- Joins two opposite fin shafts of an underwater vehicle, so that one servo turns both. 40 a year.
- Datum: where the shafts' axis (z) crosses the vehicle's axis (x).
- The shafts come from above and below. Each has a 16 mm collar whose face lies at z = ±25, and beyond it a 7.9 mm square 10 mm long.
- A fixed 20 mm tube runs along x, between the shaft ends.
- A flat link from the servo is pinned at y = 16 on the face z = 25 by an M3 shoulder screw.
- Travel ±25 degrees. At ±30 degrees the yoke must stop against a flat wall square to x, 16.7 mm from the datum, in both directions.
- Stay within 38 mm of the vehicle's axis.
- Sea pressure pushes each shaft inward with 340 N. Servo peak 3.2 N m.
- Dry, but salt water may get in during service.

The pressure on the shafts governs here, not the servo. The shafts squeeze the yoke with 340 N, and since the tube blocks the straight way between them, the metal must bow round it. The bow is 7 mm thick and 12 mm wide, its middle 19.5 mm off the shafts' axis: 340 x 19.5 / 98 = 68 MPa in bending, a third of what 316 stands.

The bow's inner face lies 16 mm out. At 30 degrees its corner comes to 16 cos 30 - 6 sin 30 = 10.9 mm from the tube's axis, so it clears the 10 mm radius by under 1 mm.

Tiller and bow both reach 23 mm. With half the width that gives 23 sin 30 + 6 cos 30 = 16.7 mm, so one wall stops the yoke both ways.

It is milled from plate, and both 8 mm square holes are broached in line, which keeps the two fins parallel. The tiller is 6 mm thick where the link's screw goes in.

The part in FreeCAD (millimetres):

```python
"""Yoke. Joins two opposite fin shafts round the stern tube; its tiller points to +y."""

import FreeCAD as App
import Part
from FreeCAD import Vector

YOKE_SQUARE = 8
YOKE_T, YOKE_IN, YOKE_OUT, YOKE_BOW, ARM_T = 12, 14, 25, 7, 6
CRANK = 16
YOKE_REACH = 23  # of tiller and bow alike
YOKE_THREAD = 3

tip, hub, bend, inner, outer = YOKE_REACH, 8, -9, YOKE_BOW - YOKE_REACH, -YOKE_REACH
outline = [
    (tip, YOKE_OUT), (bend, YOKE_OUT), (outer, 11), (outer, -11), (bend, -YOKE_OUT), (hub, -YOKE_OUT),
    (hub, -YOKE_IN), (bend, -YOKE_IN), (inner, -7), (inner, 7),
    (bend, YOKE_IN), (hub - 1, YOKE_IN), (hub + 4, YOKE_OUT - ARM_T), (tip, YOKE_OUT - ARM_T),
]
points = [Vector(-YOKE_T / 2, y, z) for y, z in outline]
yoke = Part.Face(Part.makePolygon(points + points[:1])).extrude(Vector(YOKE_T, 0, 0))

bends = [
    e for e in yoke.Edges
    if e.BoundBox.XLength > YOKE_T - 0.1
    and (e.CenterOfMass.y < 0 or abs(e.CenterOfMass.y - hub - 4) < 0.1)
]
yoke = yoke.makeFillet(5.5, bends)

square = Part.makeBox(YOKE_SQUARE, YOKE_SQUARE, 2 * YOKE_OUT + 2,
                      Vector(-YOKE_SQUARE / 2, -YOKE_SQUARE / 2, -YOKE_OUT - 1))
thread = Part.makeCylinder(YOKE_THREAD / 2, ARM_T + 1, Vector(0, CRANK, YOKE_OUT + 0.5), Vector(0, 0, -1))
yoke = yoke.cut(square).cut(thread)

result = yoke
Part.show(result)
```
